Pivot pin for both ends of a forklift's two tilt cylinders, 800 a year.

- The cylinder's fork is 52 mm wide overall, with a 19.65 mm gap and 25 mm bores.
- In the gap sits a 19 mm lug with a PTFE-lined bush, 25 mm bore and 15 mm long. The lug swings a few degrees under load, thousands of times a month, and gets no grease.
- The cylinder can push with 58 kN.
- The pin goes in from one side only, must not wander out, and must come out again for a cylinder change without damage.
- Dry indoor air, some dust.

Shear is mild at 58,000 / (2 x 489 mm²) = 59 MPa. Bending decides the steel. Each fork cheek pushes with 29 kN about 14 mm from where the bush pushes back, and 29,000 x 14.2 / 1,525 mm³ gives 270 MPa. Heat-treated 42CrMo4 carries that with a wide margin.

The pin is turned from bar, ground to 24.91 mm, hard-chromed 0.02 mm thick and polished. That brings it to 24.95 mm, which slides into the 25 mm bores. It is ground and chromed because a dry PTFE lining lasts only against a smooth surface that doesn't rust.

A head of 34 x 4 mm stops it on the side it enters from. On the other side a groove 23.9 mm in diameter and 1.3 mm wide takes a standard 25 mm circlip, which comes off with pliers. The groove begins 52.1 mm from the head, so the fork has 0.1 to 0.2 mm of end play. A chamfer leads the pin in.

CAD program (build123d, mm):

```python
"""Short pin."""

from build123d import *

PIN_D, SHORT_GRIP, PIN_HEAD, CIRCLIP_GROOVE = 25, 52, (34, 4), (23.9, 1.3)  # DIN 471


def outline(points, mode=Mode.ADD):
    return Polygon(*points, align=None, mode=mode)


def turned(profile):
    """A solid of revolution about z from (diameter, z) corners."""
    with BuildPart() as part:
        with BuildSketch(Plane.XZ):
            outline([(d / 2, z) for d, z in profile])
        revolve(axis=Axis.Z)
    return part.part


grip = SHORT_GRIP

d, (head, high), (groove, wide) = PIN_D - 0.05, PIN_HEAD, CIRCLIP_GROOVE
end = -grip - wide - 3.1

result = turned([(0, high), (head - 1, high), (head, high - 0.5), (head, 0), (d, 0), (d, -grip - 0.1), (groove, -grip - 0.1),
               (groove, -grip - 0.1 - wide), (d, -grip - 0.1 - wide), (d, end + 1), (d - 2, end), (0, end)])
```
